Two metres of spare 7 mm pendant cable hang on this part as a coil of 127 mm outside diameter and 47 mm width, which students lift off to the front. It is fixed to the rear face of a cart's top front rail, 30 mm square with a slot for M6 nuts along the middle; from that slot, a lower rail's top is 230 mm down, a pendant bracket in front of the rail reaches 78 mm down, and the pendant's back is 62 mm ahead of the rear face. Allow for a 30 N tug at the front end; it is used indoors, and 60 are needed a year.

The coil has to hang between the bracket above and the lower rail below, and that sets the height. With the arm's underside 108 mm under the slot, the coil clears the lower rail by about 6 mm and can still be lifted over the lip beneath the bracket.

A strip of 3 mm DC01, 20 mm wide, is laser-cut, bent twice, tumbled so that no edge cuts the cable, and powder-coated. It reaches 53 mm forward, which gives 50 mm inside for the 47 mm coil and keeps 9 mm from the pendant. The lip is 14 mm high. Pulled down at the lip with 30 N, it sees 30 × 50/(20 × 3²/6) = 50 MPa, below the steel's yield. Pulled forward, the strip sees 30 × 92/(20 × 3²/6) = 92 MPa at the rail's lower edge, 92 mm above the arm, and DC01 can be counted on for 140 MPa. That sets the thickness: 2 mm sheet would see 207 MPa there, and be sure to hold just 20 N of the 30 N. The forward tug is still to be tested. One 6.6 mm hole takes an M6 screw.

The part in OpenSCAD (millimetres):

```openscad
// Cable hook.

$fn = 96;

BAR = 30;  // 30-series profile with 8 mm slots
HALF = BAR / 2;
FRAME_TOP = 827;
TOP_Z = FRAME_TOP - HALF;
SHEET = 3;  // 2 could bend under the forward tug; inside bend radius the same
COIL_HOOK = [20, 53, 14];  // width, reach and lip
COIL_HOOK_AT = [235, 704];  // x and z of its arm
CLEAR_6 = 6.6;  // clearance hole for M6
BACK_TOP = 12;
eps = 0.01;

// A U-shaped area from y0 to y1 and z0 to z1, with its two lower corners round.
module trough(y0, y1, z0, z1, r) {
    hull() {
        for (y = [y0 + r, y1 - r])
            translate([y, z0 + r]) circle(r);
        translate([y0, z1 - 1]) square([y1 - y0, 1]);
    }
}

// The section of the bent sheet, in y and z.
module section(reach, lip, z) {
    difference() {
        trough(-reach, SHEET, z, BACK_TOP, 2 * SHEET);
        trough(-reach + SHEET, 0, z + SHEET, BACK_TOP + eps, SHEET);
        // the front ends at the lip
        translate([-reach - eps, z + lip])
            square([2 * SHEET, BACK_TOP - z - lip + eps]);
    }
}

// From its screw, on the back of the top front rail. The coil lifts off to the front once the pendant is down.
module cable_hook() {
    width = COIL_HOOK[0];
    reach = COIL_HOOK[1];
    lip = COIL_HOOK[2];
    z = COIL_HOOK_AT[1] - TOP_Z;

    difference() {
        rotate([90, 0, 90])
            linear_extrude(width, center = true)
                section(reach, lip, z);
        translate([0, -eps, 0])
            rotate([-90, 0, 0])
                cylinder(d = CLEAR_6, h = SHEET + 2 * eps);
    }
}

cable_hook();
```
